To tension a robot's track, an M6 screw pushes along each face of a sliding plate assembly that carries the rear axle. Each screw needs something solid to push on, and that is this part; eight are made a year. The slide is 6 mm steel with M4 threads 12 and 50 mm behind the screw's tip, on the screw's line. The screw's axis runs 6 mm off the slide's face. Clamping bolts leave a lane 41 mm wide, and the track wheel starts 106 mm behind the tip. With the belts at their hardest pull, one screw pushes with 1,900 N. Mud packs in round it.

The screw pushes 6 mm off the slide, so it tries to tip the pad as well as shift it: 1,900 × 6 = 11.4 N m. That lifts the end by the tip and presses the far end onto the slide. The M4 screw nearer the tip, 50 mm from the far end, holds it down with 11,400 / 50 = 228 N. If the pad slips, both M4 screws bear the push in shear at 1,900 / (2 × 8.8) = 108 MPa.

A plain bar of S235 is enough, 62 × 18 mm and 10 mm thick. The thickness puts the whole of the screw's tip on the end face. The length takes both screw holes with 9.75 mm of metal beyond each, and the width leaves the clamping bolts free for a spanner.

It is laser-cut with 3 mm corners, the 4.5 mm holes are drilled, and paint keeps the rust off. Since it is flat and even end to end, it fits either face of the slide.

The model, in FreeCAD:

```python
"""Pusher pad."""

import FreeCAD as App
import Part
from FreeCAD import Vector

CLEAR = {3: 3.4, 4: 4.5, 5: 5.5, 6: 6.6, 8: 9, 10: 11, 12: 12.2}
PAD_L, PAD_W, PAD_T, PAD_SCREWS = 62, 18, 10, (12, 50)


def plate(blank, thickness, holes=()):
    """A flat piece with through holes, given as (diameter, places)."""
    cutters = [
        Part.makeCylinder(dia / 2, thickness + 2, Vector(x, y, -1))
        for dia, places in holes
        for x, y in places
    ]
    return blank.cut(cutters) if cutters else blank


def rectangle(x0, x1, y0, y1, thickness, corner=0):
    block = Part.makeBox(x1 - x0, y1 - y0, thickness, Vector(x0, y0, 0))
    if not corner:
        return block
    upright = [e for e in block.Edges if e.BoundBox.ZLength > thickness / 2]
    return block.makeFillet(corner, upright)


def make_pusher_pad():
    pad = rectangle(0, PAD_L, -PAD_W / 2, PAD_W / 2, PAD_T, 3)
    return plate(pad, PAD_T, [(CLEAR[4], [(x, 0) for x in PAD_SCREWS])])


result = make_pusher_pad()
Part.show(result)
```
